We need a removable panel that closes two equal openings in the sheet-steel cabinet of a wafer stepper. One, at the rear, gives access to 208 V switchgear and may be opened only with a tool. The other, at one end, closes the exhaust space.

Each opening is 568 mm wide and 240 mm high, in a face sheet 2 mm thick. A seat sheet lies directly behind it and reaches 24 mm into the opening all round. Measured from the opening's centre, the seat has M4 threads at 272 mm left, 0 and 272 mm right, in two rows 108 mm above and below.

The panel must finish flush with the face sheet and match the cabinet's cream colour. It is taken off only for service, in clean-room air at about 23 °C. Make 240 a year, two for each machine.

One flat panel serves both openings. It is laser-cut from 2 mm DC01 steel and painted like the cabinet. The sheet is as thick as the face sheet, so it lies flush on the seat without a fold or a spacer.

At 564 x 236 mm it leaves a gap of 2 mm all round. The six holes are 4.5 mm for M4 screws, so the panel can shift by only 0.25 mm and the gap stays open on every side. It still laps the seat by 22 mm.

The holes lie 10 mm from the panel's edge and are symmetrical about both centre lines, so it fits either way up and in either place. Screws instead of a latch meet the demand for a tool at the switchgear. The panel weighs 564 × 236 × 2 mm³ × 7.85 g/cm³ = 2.1 kg, which one person can hold while driving the screws.

The model, in OpenSCAD:

```openscad
// Relay panel.

$fn = 96;

SHEET = 2;
GAP = 2;  // round a flush panel
SCREW_EDGE = 12;
CLEAR = 4.5;  // M4
eps = 0.01;

// Rectangles are [u0, u1, v0, v1].
function middle(rect) = [(rect[0] + rect[1]) / 2, (rect[2] + rect[3]) / 2];

function extent(rect) = [rect[1] - rect[0], rect[3] - rect[2]];

function inset(rect, by) = [rect[0] + by, rect[1] - by, rect[2] + by, rect[3] - by];

// The points as measured from the rectangle's middle.
function within(rect, points) = [for (p = points) p - middle(rect)];

// Screws evenly spaced round a rectangle.
function border(rect, across = 2, up = 2, edge = SCREW_EDGE) =
    let (r = inset(rect, edge), size = extent(r))
    [for (i = [0 : across - 1], k = [0 : up - 1])
        if (i == 0 || i == across - 1 || k == 0 || k == up - 1)
            [r[0] + size[0] * i / (across - 1), r[2] + size[1] * k / (up - 1)]];

RELAY_OPENING = [-608, -40, 1710, 1950];  // the one at the rear; the one at the end is the same size

// A flat blank about its middle, its outer face on z = 0.
module sheet(rect, diameter, points, thick = SHEET) {
    difference() {
        translate([0, 0, -thick])
            linear_extrude(thick)
                square(extent(rect), center = true);
        for (p = within(rect, points))
            translate([p[0], p[1], -thick - eps])
                cylinder(d = diameter, h = thick + 2 * eps);
    }
}

screws = border(RELAY_OPENING, 3, 2);

sheet(inset(RELAY_OPENING, GAP), CLEAR, screws);
```
